This part joins a servo motor to a closed gearbox. All distances run from the motor's mounting face. Angles run counter-clockwise as seen from the gearbox, and 0° is level.
- Motor: flange 140 square, which the part shouldn't overhang; pilot 130 j6 x 3.5; four M10 screws on a 165 circle at 45°, reaching 17.5 in.
- Gearbox: a nose 80.02 in diameter starts at 28.5 and ends at a face at 32.5. Behind it is a body of 114.8, then a 115 housing from 57.5 on. The face has four M8 threads, 16 deep, on a 100 circle at 0°, and a clocking pin standing 6 out, at radius 45 and 10°. It is a slotted spring pin, 4 mm where its hole holds it and up to 4.6 where it is free.
- Inside, a shaft clamp spins within radius 27, from 5 to 29. Its screw lies crosswise at 21.5, 17.5 below the axis, and needs a 5 mm hex key from the 180° side.

It carries 63 Nm and the motor's weight, sealed to IP54. We build 1,000 a year.

Two centring bores must agree here, the motor's and the gearbox's, so I turn the 130.03 recess and the 80 register in one chucking. The rest is milled from a 6061-T6 block: at 1,000 a year a casting would still need all these faces cut.

A solid web between recess and register carries the torque. M8 x 30 screws sit in 14 mm counterbores with their seats at 16. That puts 13.5 mm of thread in the gearbox and sinks the heads below the recess floor. The 75 bore clears the spinning clamp by 10.5 mm.

Behind the web, a 115 pocket covers the gearbox body, and a 130 groove, 18 wide, takes out weight; 5 mm of wall remains at the flats. The M10 threads are 22 deep for screws that reach 17.5. From the side, a 9 mm hole passes the hex key, 5.8 across its corners. Its mouth is tapped M10 x 1 for a sealing plug. The clocking pin needs a loose hole, so that it can't fight the register. The pin's free end can spring open to 4.6, which is 0.1 too big for a 4.5 hole, so the hole is drilled 5 and leaves at least 0.4 of play.

CAD program (CadQuery, mm):

```python
"""Motor adapter."""

from math import cos, radians, sin, tan
import cadquery as cq

BODY_D = 115
LEAD_IN = 0.5  # chamfer on spigots, seats and bores
BURR = 0.3  # broken edge
PITCH = {3: 0.5, 4: 0.7, 6: 1, 8: 1.25, 10: 1.5}  # ISO coarse threads
CLEARANCE = {3: 3.4, 4: 4.5, 8: 9}
DRILL_POINT = 140
ADAPTER_W, ADAPTER_L, ADAPTER_CORNER_D, ADAPTER_EDGE = 140, 57.5, 185, 1
MOTOR_PILOT_D, MOTOR_PILOT_DEPTH = 130, 4
MOTOR_RECESS_D = MOTOR_PILOT_D + 0.03  # G7, for the motor's j6 pilot
RECESS_D, RECESS_DEPTH = 129, 5.5
CLAMP_ROOM_D, X_SEAM = 75, 28.5
REGISTER_D, NOSE_L, NOSE_ROOM = 80, 4, 0.2  # H7, true to the recess: it centres the adapter on the gearbox's nose
ADAPTER_WEB = X_SEAM + NOSE_L
HOLLOW_D, HOLLOW_START, HOLLOW_W = 130, 2, 18  # lightening groove round the gearbox's body
MOTOR_CIRCLE, MOTOR_THREAD, MOTOR_THREAD_DEPTH = 165, 10, 22
CORNER_ANGLE = 45
ADAPTER_CIRCLE = 100
ADAPTER_THREAD = 8
COUNTERBORE_D, ADAPTER_SCREW_SEAT = 14, 16
PLUG_THREAD = 10
PLUG_PITCH = 1
PLUG_MOUTH_D = 11
PLUG_R = 17
PLUG_THREAD_DEPTH, PLUG_WAY = 10, 42
SPRING_PIN_ROOM = 7
ADAPTER_SPRING_PIN_R, ADAPTER_SPRING_PIN_ANGLE, ADAPTER_SPRING_PIN_D = 45, 10, 5  # the gearbox's spring pin only clocks the adapter; the hole clears its free end, which can open to 4.6
SLEEVE_L = 9
CLAMP_SCREW_Z = 7.5
X_HUB = 5
X_CLAMP = X_HUB + SLEEVE_L
X_PLUG = X_CLAMP + CLAMP_SCREW_Z
REGISTER_Z = X_SEAM - NOSE_ROOM
ADAPTER_MOTOR_SIDE = [(MOTOR_RECESS_D, 0, LEAD_IN), (MOTOR_RECESS_D, MOTOR_PILOT_DEPTH), (RECESS_D, MOTOR_PILOT_DEPTH),
                      (RECESS_D, RECESS_DEPTH), (CLAMP_ROOM_D, RECESS_DEPTH, BURR)]
ADAPTER_GEAR_SIDE = [(CLAMP_ROOM_D, REGISTER_Z), (REGISTER_D, REGISTER_Z), (REGISTER_D, ADAPTER_WEB, LEAD_IN), (BODY_D, ADAPTER_WEB),
                     (BODY_D, ADAPTER_L, LEAD_IN)]


def polar(r, angle):
    return r * cos(radians(angle)), r * sin(radians(angle))


def circle_of(d, count, first=0):
    return [polar(d / 2, first + 360 * k / count) for k in range(count)]


MOTOR_HOLES = circle_of(MOTOR_CIRCLE, 4, CORNER_ANGLE)
ADAPTER_HOLES = circle_of(ADAPTER_CIRCLE, 4)
ADAPTER_SPRING_PIN_HOLE = polar(ADAPTER_SPRING_PIN_R, ADAPTER_SPRING_PIN_ANGLE)


def chamfered(corners):
    """The points (diameter, z) of a turned outline, with its chamfers cut."""
    points = []
    for k, (d, z, *size) in enumerate(corners):
        if not size:
            points.append((d, z))
            continue
        for d2, z2, *_ in (corners[k - 1], corners[(k + 1) % len(corners)]):
            step = cq.Vector((d2 - d) / 2, z2 - z).normalized() * size[0]
            points.append((d + 2 * step.x, z + step.y))
    return points


def turned(outline):
    """A solid turned about the z axis, from the points (diameter, z) of its half section."""
    return (
        cq.Workplane("XZ")
        .polyline([(d / 2, z) for d, z in outline])
        .close()
        .revolve(360, (0, 0), (0, 1))
    )


def tap_drill(thread, pitch=0):
    return round(thread - (pitch or PITCH[thread]) + 0.01, 1)


def tap_drill_depth(thread, depth):
    return round(depth + 3 * PITCH[thread])


def point_length(d, angle=DRILL_POINT):
    return d / 2 / tan(radians(angle / 2))


def tapped(thread, depth, mouth_d=0, mouth_angle=90, through=0, pitch=0):
    """A countersunk tapped hole, down from z = 0; its tap drill ends in a point, or runs on to the depth "through"."""
    mouth_d, core = mouth_d or thread + 2 * BURR, tap_drill(thread, pitch)
    end = through or tap_drill_depth(thread, depth)
    return turned([(mouth_d, 0), (thread, -point_length(mouth_d - thread, mouth_angle)), (thread, -depth), (core, -depth),
                   (core, -end), (0, -end - point_length(core)), (0, 0)])


def pin_hole(d, depth):
    """A drilled blind hole with a lead-in, down from z = 0."""
    return turned([(d + 2 * BURR, 0), (d, -BURR), (d, -depth), (0, -depth - point_length(d)), (0, 0)])


adapter = (
    cq.Workplane("XY")
    .rect(ADAPTER_W, ADAPTER_W)
    .extrude(ADAPTER_L)
    .intersect(cq.Workplane("XY").circle(ADAPTER_CORNER_D / 2).extrude(ADAPTER_L))
    .faces("|Z")
    .edges()
    .chamfer(ADAPTER_EDGE)
)

room = chamfered([(ADAPTER_W, 0), *ADAPTER_MOTOR_SIDE, *ADAPTER_GEAR_SIDE, (ADAPTER_W, ADAPTER_L)])[1:-1]
adapter = adapter.cut(turned([(0, 0), *room, (0, ADAPTER_L)]))
hollow = (
    cq.Workplane("XY", origin=(0, 0, ADAPTER_WEB + HOLLOW_START))
    .circle(HOLLOW_D / 2)
    .extrude(HOLLOW_W)
)
adapter = adapter.cut(hollow)

motor_hole = tapped(MOTOR_THREAD, MOTOR_THREAD_DEPTH).rotate((0, 0, 0), (1, 0, 0), 180)
for x, y in MOTOR_HOLES:
    adapter = adapter.cut(motor_hole.translate((x, y, 0)))

recess_floor = cq.Plane(origin=(0, 0, RECESS_DEPTH), xDir=(1, 0, 0), normal=(0, 0, -1))
adapter = (
    adapter.copyWorkplane(cq.Workplane(recess_floor))
    .pushPoints(ADAPTER_HOLES)
    .cboreHole(CLEARANCE[ADAPTER_THREAD], COUNTERBORE_D, ADAPTER_SCREW_SEAT - RECESS_DEPTH, ADAPTER_WEB - RECESS_DEPTH)
)

adapter = adapter.cut(
    pin_hole(ADAPTER_SPRING_PIN_D, SPRING_PIN_ROOM).translate((*ADAPTER_SPRING_PIN_HOLE, ADAPTER_WEB))
)

# The hex key's way to the clamp screw
key_way = (
    tapped(PLUG_THREAD, PLUG_THREAD_DEPTH, PLUG_MOUTH_D, through=PLUG_WAY, pitch=PLUG_PITCH)
    .rotate((0, 0, 0), (0, 1, 0), -90)
    .translate((-ADAPTER_W / 2, -PLUG_R, X_PLUG))
)
adapter = adapter.cut(key_way)

result = adapter
```
